We need the back half of a humanoid robot's chest cover, 60 a year, painted to order.

Datum: middle of the shoulder axis; x sideways, y rearwards, z up.
- Frame: rear face at y 48, M3 threads at x ±52, z −211 and +29.
- Front half: meets yours at y 0. Half widths 84 at z −246, 115 at −173, 132 at −43, 126 at +48, 78 at +88. Screw points (±100, −173) and (±72, +67).
- Shoulders: round collars, 136 across, begin at x ±134.
- Neck: an 80 mm collar turns in the top, on the z axis.
- Speakers: two, 42 square, on the frame at (±30, −171).
- Emergency stop: 22 mm type for walls up to 11 mm, key upwards, seated at y 104, z −38.
- Waist actuators: from (±67.5, 39, −281) to (±90, 36.5, −41); 28 thick over the top 136, 16 or less below.

People will lean on it and slap the button.

This is a large curved shell with many openings, in a small series and in changing colours. It is sintered in PA12, 2.5 mm thick, then filled and painted.

The outline follows the front half's edge and bulges back to about y 102. Half sleeves of 136 mm run out to x ±134, so the collars continue them.

Four posts of 10 mm stand on the frame, and their screws sit deep inside on 3 mm floors. These holes are 3.6 mm, wider than usual, because the screws lie 240 mm apart in a printed part. Four tapping screws, also driven from behind, pull the front half on, so the chest's face shows none of them.

The stop button needs a flat, stiff seat on a curved back. A 40 mm pad, 6.5 mm thick, gives it one, with a keyed 22.3 mm hole. The whole 40 mm pad is masked and painted yellow, whatever colour is ordered: ISO 13850 asks for yellow behind a red stop button, and the shell's colour would miss that. The pad stands about 2 mm proud of the back, or a little more, so the mask has an edge to follow.

Four slots, 32 x 3 mm, lie behind each speaker. The neck hole is 82 mm, 1 mm clear all round. Notches in the lower edge follow 18 mm bores round the actuators.

The model, in FreeCAD:

```python
"""Chest rear. z counts from the floor: the middle of the shoulder axis is at z 1233."""

import math
import FreeCAD as App
import Part
from FreeCAD import Vector

SIDES = {"left": 1, "right": -1}
LEFT = Vector(1, 0, 0)
REAR = Vector(0, 1, 0)
FRONT = Vector(0, -1, 0)
UP = Vector(0, 0, 1)
FAR = 400  # a cutting tool's reach past the piece
WALL = 2.5  # shells
BOSS, SEAT = 10, 3  # a shell's screw boss, and its floor under the head


def grid(us, vs):
    return [(u, v) for u in us for v in vs]


GIMBAL_Z = 952
SHOULDER_Z = 1233
NECK_Z = 1299
GIMBAL_GAP = 33
WAIST_LUG = (21, 12)
WAIST_LUG_Y = GIMBAL_GAP + WAIST_LUG[1] / 2
BALL = (14, 10, 15)
WAIST_HORN = 60
ROD_FOOT, ROD_HEAD = (WAIST_HORN + BALL[2] / 2, WAIST_LUG_Y, GIMBAL_Z), (90, 36.5, 1192)  # the left actuator's two balls
ROD_ENDS = {side: [Vector(s * x, y, z) for x, y, z in (ROD_FOOT, ROD_HEAD)] for side, s in SIDES.items()}
COLLAR_X = 134
COLLAR_D = 136
FRAME_Y = 44
SPINE_T = 4
CHEST_SCREWS, CHEST_TIES = grid((-52, 52), (1022, 1262)), grid((-100, 100), [1060]) + grid((-72, 72), [1300])
CHEST_HOLE = 3.6  # ISO 273 coarse, for screws that lie far apart in a printed shell
SPEAKERS = [(-30, 1062), (30, 1062)]
STOP_AT = Vector(0, 104, 1195)
STOP_PAD = 6.5  # the pad is painted yellow in every order, ISO 13850
CHEST_ROWS = [(987, -84, 84, -88, 72, (2.7, 3), -12), (1010, -99, 99, -108, 83, (2.4, 3), -12), (1060, -115, 115, -125, 95, (2.2, 2.9), -12),
              (1130, -126, 126, -134, 102, (2.3, 2.8), -12), (1190, -132, 132, -133, 102, (2.6, 2.8), -12), (1240, -131, 131, -123, 98, 2.9, -12),
              (1281, -126, 126, -103, 85, 3, -12), (1308, -110, 110, -76, 68, 3, -12), (1321, -78, 78, -47, 52, 2.8, -12)]
NECK_COLLAR = 80


def block(x0, x1, y0, y1, z0, z1):
    return Part.makeBox(x1 - x0, y1 - y0, z1 - z0, Vector(x0, y0, z0))


def rod(d, at, way, length, start=0):
    return Part.makeCylinder(d / 2, length - start, Vector(at) + Vector(way).normalize() * start, way)


UPRIGHT = App.Placement(Vector(0, 0, 0), App.Rotation(UP, LEFT, REAR))


def spline(points, start, end):
    """The cubic spline through points at parameters 0, 1, 2 and so on, with these derivatives at its ends."""
    n = len(points) - 1
    second, last_but_one = points[0] + start * (1 / 3), points[-1] - end * (1 / 3)
    sums = [p * 6 for p in points[1:-1]]
    sums[0] = sums[0] - second * 1.5
    sums[-1] = sums[-1] - last_but_one * 1.5
    diagonal = [3.5] + [4.0] * (n - 3) + [3.5]
    for k in range(1, n - 1):
        sums[k] = sums[k] - sums[k - 1] * (1 / diagonal[k - 1])
        diagonal[k] -= 1 / diagonal[k - 1]
    inner = [sums[-1] * (1 / diagonal[-1])]
    for k in reversed(range(n - 2)):
        inner = [(sums[k] - inner[0]) * (1 / diagonal[k]), *inner]
    curve = Part.BSplineCurve()
    curve.buildFromPolesMultsKnots([points[0], second, *inner, last_but_one, points[-1]],
                                   [4] + [1] * (n - 1) + [4], [float(k) for k in range(n + 1)], False, 3)
    return curve


def section(x, y0, y1, z0, z1, n, mid):
    """The outline across X at x: y0 to y1 wide at height mid, z0 to z1 high. n: 2 an ellipse, 6 nearly square; (above, below)."""
    y, half, edges = (y0 + y1) / 2, (y1 - y0) / 2, []
    for high, power in zip((z1 - mid, z0 - mid), n):
        turns = [k * math.pi / 400 for k in range(401)]
        fine = [(x, y + half * math.copysign(abs(math.cos(t)) ** (2 / power), math.cos(t)), mid + high * round(math.sin(t), 12) ** (2 / power)) for t in turns]
        run = [0]
        for a, b in zip(fine, fine[1:]):
            run.append(run[-1] + math.dist(a, b))
        points = [Vector(*fine[0])]
        for k in range(1, 12):
            s = run[-1] * k / 12
            i = sum(r <= s for r in run) - 1
            a, b = Vector(*fine[i]), Vector(*fine[i + 1])
            points.append(a + (b - a) * ((s - run[i]) / (run[i + 1] - run[i])))
        points.append(Vector(*fine[-1]))
        way = Vector(0, 0, math.copysign(run[-1] / 12, high))
        edges.append(spline(points, way, way * -1).toShape())
    return Part.Wire(edges)


def even(rows, count=22):
    """Rows at even steps, on curves that pass through the given ones and never overshoot them."""
    flat = [(*r[:5], *(r[5] if isinstance(r[5], tuple) else (r[5], r[5])), r[6]) for r in rows]
    steps = [math.hypot(b[0] - a[0], max(abs(v - u) for u, v in zip(a[1:5], b[1:5]))) for a, b in zip(flat, flat[1:])]
    rates = [[(v - u) / h for u, v in zip(a, b)] for a, b, h in zip(flat, flat[1:], steps)]
    slopes = [rates[0], *([2 * p * q / (p + q) if p * q > 0 else 0 for p, q in zip(a, b)] for a, b in zip(rates, rates[1:])), rates[-1]]
    out = []
    for i in range(count):
        s, k = i * sum(steps) / (count - 1), 0
        while k < len(steps) - 1 and s > steps[k]:
            s, k = s - steps[k], k + 1
        t, h = s / steps[k], steps[k]
        r = [(1 + 2 * t) * (1 - t) ** 2 * a + t * (1 - t) ** 2 * h * p + t * t * (3 - 2 * t) * b + t * t * (t - 1) * h * q
             for a, b, p, q in zip(flat[k], flat[k + 1], slopes[k], slopes[k + 1])]
        out.append((*r[:5], (r[5], r[6]), r[7]))
    return out


def skin(rows, wall=0.0):
    """A smooth solid through rows, or with wall the room inside it, open at the start and closed at the end."""
    if wall:
        near = [(rows[max(k - 1, 0)], rows[min(k + 1, len(rows) - 1)]) for k in range(len(rows))]
        rows = [(r[0], *(r[i] + wall * math.hypot(1, (b[i] - a[i]) / (b[0] - a[0])) * (1 if i % 2 else -1) for i in range(1, 5)), *r[5:]) for r, (a, b) in zip(rows, near)]
        rows[0] = (rows[0][0] - 1, *rows[0][1:])
        rows[-1] = (rows[-1][0] - wall, *rows[-1][1:])
    solid = Part.makeLoft([section(*r) for r in even(rows)], True, bool(wall), False, 8)
    solid.Placement = UPRIGHT
    return solid


def seat(at, hole):
    """The hole and counterbore in a boss that stands on the frame at this point."""
    return rod(hole, at, REAR, SEAT, -0.5).fuse(rod(6.4, at, REAR, 150, SEAT))


def tie(x, z):
    """The way of a 2.9 tapping screw from one half shell into the other."""
    return seat(Vector(x, 0, z), 3.4)


def lug(x, z):
    """A tie's boss, on the side wall."""
    s = math.copysign(1, x)
    inner, outer = x - 5 * s, x + 70 * s
    b = block(min(inner, outer), max(inner, outer), -12, 6, z - 5, z + 5)
    corners = [e for e in b.Edges if abs(e.CenterOfMass.x - inner) < 1e-6 and abs(e.Length - 18) < 1e-6]
    return b.makeFillet(4.9, corners)


def chest_shell():
    shoulder, mounts = Vector(0, 0, SHOULDER_Z), [Vector(x, FRAME_Y + SPINE_T, z) for x, z in CHEST_SCREWS]
    room = skin(CHEST_ROWS, WALL)
    room = room.fuse(rod(COLLAR_D - 2 * WALL, shoulder, LEFT, COLLAR_X + 1, -COLLAR_X - 1))
    room = room.cut([*[lug(*t) for t in CHEST_TIES[:2]], *[block(x - 5, x + 5, -12, 6, z - 5, z + 40) for x, z in CHEST_TIES[2:]],
                     *[rod(BOSS, m, REAR, 80) for m in mounts], rod(44, STOP_AT, REAR, 10, -STOP_PAD)])

    p = skin(CHEST_ROWS)
    p = p.fuse([rod(COLLAR_D, shoulder, LEFT, COLLAR_X, -COLLAR_X), rod(40, STOP_AT, FRONT, 10)])
    p = p.cut(room)
    p = p.cut([rod(22.3, STOP_AT, FRONT, 12), block(-1.6, 1.6, -12, 1, 0, 13).translated(STOP_AT)])  # keyed hole, IEC 60947-5-1
    p = p.cut([rod(NECK_COLLAR + 2, Vector(0, 0, NECK_Z), UP, 60),
               *[tie(*t) for t in CHEST_TIES], *[seat(m, CHEST_HOLE) for m in mounts],
               *[rod(18, foot, head - foot, 70) for foot, head in ROD_ENDS.values()],
               *[block(x - 16, x + 16, 70, FAR, z + k - 1.5, z + k + 1.5) for x, z in SPEAKERS for k in (-12, -4, 4, 12)]])  # sound and air slots
    return p


shell = chest_shell()

result = shell.cut(block(-FAR, FAR, -FAR, 0, -2 * FAR, 4 * FAR)).removeSplitter()
Part.show(result)
```
